The right half of a rain cover for an inspection robot's tower, 120 a year, meets its left half at the tower's mid-plane. Measured ahead of the pan axis and up from the ground, M3 posts stand at (-71, 605), (-140, 581), (-258, 558), (-363, 577), (-500, 539), (-466, 469), (-148, 456) and (-32, 523), their ends 53 mm out from the mid-plane; one more M3 thread, in an ear 44 ahead, 47 out and 598 up, faces 54 degrees outward from ahead. A 75 mm square plate on the pan axis comes up through the roof; its collar, 84 mm square, lies 0.3 mm over the roof. A satellite antenna 444 behind, its top at 597, must see the sky, and louvres at the lower front stay free. Within 110 mm of the tilt axis, 692 up, camera pods pass 58 mm out. The aluminium core and the cover see 40 K either way.

Metal would blind the antenna, so the cover is ASA, vacuum formed from sheet to 3 mm and routed. Its flat side lies 56 mm out: on the posts, and 2 mm inside the pods' path.

The part leaves its tool with 2.6 degrees of draft and 6 mm edge radii. The draft also makes the roof fall outward from the mid-plane, so rain runs off. A 0.3 mm gap is left to that plane. A field raised by 5 mm, below the pods' reach, stiffens the large side.

ASA grows about 72 millionths per kelvin more than aluminium: over the 544 mm from the ear to the last post and 40 K, 1.57 mm. Only the two front posts and the ear therefore have round holes. The other six have slots 6.5 mm long, which let an M3 screw move 1.75 mm each way.

The router also cuts the notch for the plate, with 1 mm of play that the collar covers, and the slanting lower edge that frees the louvres. A router can't cut the notch's two inner corners sharp, so they have a radius of 3 mm; the plate's own corners, rounded by 4 mm, clear them by 1.8 mm.

The model, in build123d:

```python
"""Tower cheek right. X runs forward from 182 mm behind the pan axis, Y to the left from the mid-plane and Z up from the ground."""

import math
from functools import cache
from build123d import *

LEFT = (0, 1, 0)
RIGHT = (0, -1, 0)
DOWN = (0, 0, -1)
BOTH = (1, -1)
CUT = Mode.SUBTRACT


def seats(points, out):
    """Places of screws: each origin lies where the head bears, with z pointing out of the work."""
    return [Plane(origin=p, z_dir=out).location for p in points]


def flanks(points, y):
    """The seats of a pattern of (x, z) on the left and on the right flank."""
    return {s: seats([(x, s * y, z) for x, z in points], (0, s, 0)) for s in BOTH}


SKIN = 3
BOND = 0.1
CHEEK_SIDE, CHEEK_DRAFT, CHEEK_R, CHEEK_GAP, PANEL_H = 56, 2.6, 6, 0.6, 5
CHEEK_OUTLINE = [(237, 588), (237, 622), (76, 622), (0, 575), (-155, 575), (-189, 607), (-337, 607), (-337, 485), (-212, 390), (-20, 390), (205, 505)]
CHEEK_HEM = [(273, 599), (160, 535, 10.5), (160, 514), (42, 446), (8, 446, 10.5), (-50, 411)]  # a router leaves its corners round
CHEEK_SCRAP, CHEEK_HOLE = [*CHEEK_HEM, (-108, 376), (30, 376), (CHEEK_HEM[0][0], 490)], 3.8
CHEEK_BEVELS = [((237, 42), (218, CHEEK_SIDE)), ((-337, 48), (-328, CHEEK_SIDE))]  # (x, y)
CHEEK_PANEL = [(-303, 551), (-303, 489), (-186, 402), (-82, 402), (174, 551, 8)]
CHEEK_SEATS = flanks([(111, 605), (42, 581), (-76, 558), (-181, 577), (-318, 539), (-284, 469), (34, 456), (150, 523)], CHEEK_SIDE)
CHEEK_SLOT, CHEEK_FIXED_X = (6.5, 4), 100  # the front screws place a cheek; it grows and shrinks in slots under the heads of the others
CHEEK_FIXED = {s: [seat for seat in CHEEK_SEATS[s] if seat.position.X > CHEEK_FIXED_X] for s in BOTH}
BEVEL_WAY = Vector(CHEEK_BEVELS[0][1][1] - CHEEK_BEVELS[0][0][1], CHEEK_BEVELS[0][0][0] - CHEEK_BEVELS[0][1][0], 0).normalized()
BEVEL_AT = (Vector(*CHEEK_BEVELS[0][0], 598) + Vector(*CHEEK_BEVELS[0][1], 598)) / 2 + BEVEL_WAY * BOND
BEVEL_SEATS = {s: seats([(BEVEL_AT.X, s * BEVEL_AT.Y, BEVEL_AT.Z)], (BEVEL_WAY.X, s * BEVEL_WAY.Y, 0)) for s in BOTH}
PAN_X = 182
PLATE_FOOT = 75


def outline(points, inset=0):
    """A closed sketch through (u, v) or (u, v, corner radius)."""
    with BuildSketch() as sketch:
        with BuildLine():
            Polyline([p[:2] for p in points], close=True)
        make_face()
        for u, v, radius in (p for p in points if len(p) == 3):
            fillet(sketch.vertices().sort_by_distance((u, v, 0))[0], radius)
        if inset:
            offset(amount=-inset, kind=Kind.INTERSECTION)
    return sketch.sketch


def box(u0, u1, v0, v1, radius=0):
    return [(u, v, radius) if radius else (u, v) for u, v in ((u0, v0), (u1, v0), (u1, v1), (u0, v1))]


def pad(plane, shape, start, end, mode=Mode.ADD, taper=0):
    sketch = outline(shape) if isinstance(shape, list) else shape
    extrude(plane.offset(start) * sketch, end - start, dir=plane.z_dir, taper=taper, mode=mode)


def across(shape, y0, y1, mode=Mode.ADD):
    pad(Plane.XZ, shape, -y1, -y0, mode)


def rods(places, diameter, start, length, mode=Mode.ADD):
    """Cylinders that begin start below each seat and run on into the work."""
    with Locations([place * Pos(0, 0, -start) for place in places]):
        Cylinder(diameter / 2, length, align=(Align.CENTER, Align.CENTER, Align.MAX), mode=mode)


def holes(places, diameter, depth, start=0):
    rods(places, diameter, start, depth, CUT)


def shear(point, normal, inset=0):
    """Takes off all that lies beyond a plane."""
    split(bisect_by=Plane(point, z_dir=normal).offset(-inset), keep=Keep.BOTTOM)


@cache
def cheek_body(inset):
    """The left cheek as it lies on the forming tool, set in from the outside."""
    spare = 12
    grown = outline(CHEEK_OUTLINE, CHEEK_R - spare * math.tan(math.radians(CHEEK_DRAFT)))
    with BuildPart() as core:
        extrude(Plane.XZ.offset(spare) * grown, CHEEK_SIDE + spare - CHEEK_R, dir=LEFT)
        draft(core.faces().filter_by(Axis.Y, reverse=True), Plane((0, -spare, 0), z_dir=LEFT), CHEEK_DRAFT)
        for (x0, y0), (x1, y1) in CHEEK_BEVELS:
            shear((x0, y0, 0), (math.copysign(y1 - y0, x0), abs(x1 - x0), 0), CHEEK_R)
    with BuildPart() as part:
        add(core.part)
        offset(amount=CHEEK_R - inset, kind=Kind.ARC)
        slope = 50
        foot = outline(CHEEK_PANEL, inset * math.tan(math.radians(45 - slope / 2)))
        top = outline(CHEEK_PANEL, inset * math.tan(math.radians(45 - slope / 2)) + PANEL_H * math.tan(math.radians(slope)))
        loft([Plane.XZ.offset(inset - CHEEK_SIDE) * foot, Plane.XZ.offset(inset - CHEEK_SIDE - PANEL_H) * top], ruled=True)
    return part.part


PLATE_NOTCH = box(PAN_X - PLATE_FOOT / 2 - 1, PAN_X + PLATE_FOOT / 2 + 1, -PLATE_FOOT / 2 - 1, PLATE_FOOT / 2 + 1, 3)  # (x, y), with the router's radius


def cheek_slots():
    with BuildSketch() as sketch:
        with Locations([(seat.position.X, seat.position.Z) for seat in CHEEK_SEATS[1] if seat.position.X < CHEEK_FIXED_X]):
            SlotOverall(*CHEEK_SLOT)
    return sketch.sketch


@cache
def make_tower_cheek_left():
    """Its edges lean by the draft of the forming tool"""
    with BuildPart() as part:
        add(cheek_body(0))
        add(cheek_body(SKIN), mode=CUT)
        shear((0, CHEEK_GAP / 2, 0), RIGHT)
        shear((0, 0, CHEEK_HEM[-1][1]), DOWN)
        across(CHEEK_SCRAP, 0, 70, CUT)
        pad(Plane.XY, PLATE_NOTCH, 612, 627, CUT)
        across(cheek_slots(), CHEEK_SIDE - SKIN, CHEEK_SIDE, CUT)
        holes(CHEEK_FIXED[1] + BEVEL_SEATS[1], CHEEK_HOLE, 2 * SKIN, -1)
    return part.part


part = make_tower_cheek_left()

with BuildPart() as other:
    mirror(part, Plane.XZ)

result = other.part
```
